Just ahead of the motor wall at the stern of a small aircraft's pod, a second plate has to spread 20 N of thrust and 0.42 N·m of twist into four 6 mm square longerons, whose ends come in at (±22, 10) and (±22, 73) from the belly's underside on the centreline. The shell's inside is a half ellipse 54 half-wide and 107 high, the floor's top is at height 1, and two cleat tabs 6 x 6 enter at (±33, 4). The motor's axis is at height 40, with M3 screws 12.5 to each side and 9.5 above and below, a 6 mm shaft end, a 7 mm bundle of leads 11.5 right and 11.5 below, and a clamping cross 44 wide and 40 high that needs solid support; twelve plates a year, dry inside.

This plate is there to give the longerons sockets and the motor's screws more wood, so it is 3 mm birch plywood, laser-cut, and material stays only where something lands on it. The longeron holes are 6.2 mm square, a sliding fit for glue, and the ends stop against the wall behind.

The plate ends at height 82, about 6 mm above the upper longerons' holes, because nothing loads it higher up. A 24 mm wide notch goes down between those holes to height 66. Two upright slots, 16 x 42 mm, lighten the sides. They begin 27 mm from the centreline, so the clamping cross, which reaches 22 mm, lies fully on wood. At the outside they leave a rim of just over 3 mm.

The model, in CadQuery:

```python
"""Firewall doubler, laid flat: x runs to the aircraft's right, y up from the belly's underside, and z aft to the motor wall. Only in pod_size is y the place along the pod."""

import math
import cadquery as cq

GLUE = 0.1  # bond line
CLEAR_M3 = 3.4
POD_W, POD_H = 276, 168
STERN_W, STERN_H = 110, 108
CROWN_Y = 150
STERN_Y = -220
NOSE_REACH = 338  # half axis of the nose's ellipse
POD_WALL = 1
FLOOR_T, PLY, THICK_PLY = 1, 3, 6
STICK = 6
STICK_X = 22
STICK_PLAY = 0.2
LOWER_STICK_H, UPPER_STICK_H = FLOOR_T + THICK_PLY, 70
BELLY_SCREWS = (66, 90)
CLEAT_TAB = 6
MOTOR_H = 40
MOTOR_SCREWS = [(-12.5, 0), (12.5, 0), (0, -9.5), (0, 9.5)]  # the 19 and 25 cross pattern
PHASE_HOLE = (11.5, -11.5, 8)
SIDES = (-1, 1)


def pod_size(y, inset=0):
    """Half width and height of the pod at y, that far inside the skin: an ellipsoid ahead of the crown, an S-curve behind."""
    def skin(y):
        if y > CROWN_Y:
            full = math.sqrt(1 - ((y - CROWN_Y) / NOSE_REACH) ** 2)
            return POD_W / 2 * full, POD_H * full
        full = (1 + math.cos(math.pi * (CROWN_Y - y) / (CROWN_Y - STERN_Y))) / 2
        return (STERN_W + (POD_W - STERN_W) * full) / 2, STERN_H + (POD_H - STERN_H) * full

    return tuple(here - inset * math.hypot(1, ahead - behind) for behind, here, ahead in zip(skin(y - 0.5), skin(y), skin(y + 0.5)))


def slots(wall, places, width, height, play=GLUE):
    """Slots for tabs or sticks of that size, with their bond line."""
    return wall.pushPoints(places).rect(width + play, height + play).cutBlind(PLY)


def stick_holes(wall, height, x=STICK_X):
    return slots(wall, [(side * x, height + STICK / 2) for side in SIDES], STICK, STICK, STICK_PLAY)


def cleat_slots(wall):
    return slots(wall, [(side * BELLY_SCREWS[0] / 2, FLOOR_T + THICK_PLY / 2) for side in SIDES], CLEAT_TAB, THICK_PLY)


def motor_holes(wall):
    """About the motor's axis: its screws, the end of its shaft and its leads."""
    return (
        wall
        .pushPoints([(x, MOTOR_H + y) for x, y in MOTOR_SCREWS]).circle(CLEAR_M3 / 2).cutBlind(PLY)
        .pushPoints([(0, MOTOR_H)]).circle(4.5).cutBlind(PLY)
        .pushPoints([(PHASE_HOLE[0], MOTOR_H + PHASE_HOLE[1])]).circle(PHASE_HOLE[2] / 2).cutBlind(PLY)
    )


def firewall_blank():
    band = (
        cq.Workplane("XY")
        .pushPoints([(0, FLOOR_T)])
        .rect(STERN_W, 82 - FLOOR_T, centered=(True, False))  # it ends above the upper longerons
        .extrude(PLY)
    )
    return cq.Workplane("XY").ellipse(*pod_size(STERN_Y, POD_WALL + GLUE)).extrude(PLY).intersect(band)


wall = motor_holes(firewall_blank())
wall = stick_holes(wall, LOWER_STICK_H)
wall = stick_holes(wall, UPPER_STICK_H)
wall = cleat_slots(wall)

result = (
    wall
    .pushPoints([(side * 35, MOTOR_H) for side in SIDES]).slot2D(42, 16, 90).cutBlind(PLY)
    .pushPoints([(0, 82)]).slot2D(32, 24, 90).cutBlind(PLY)
)
```
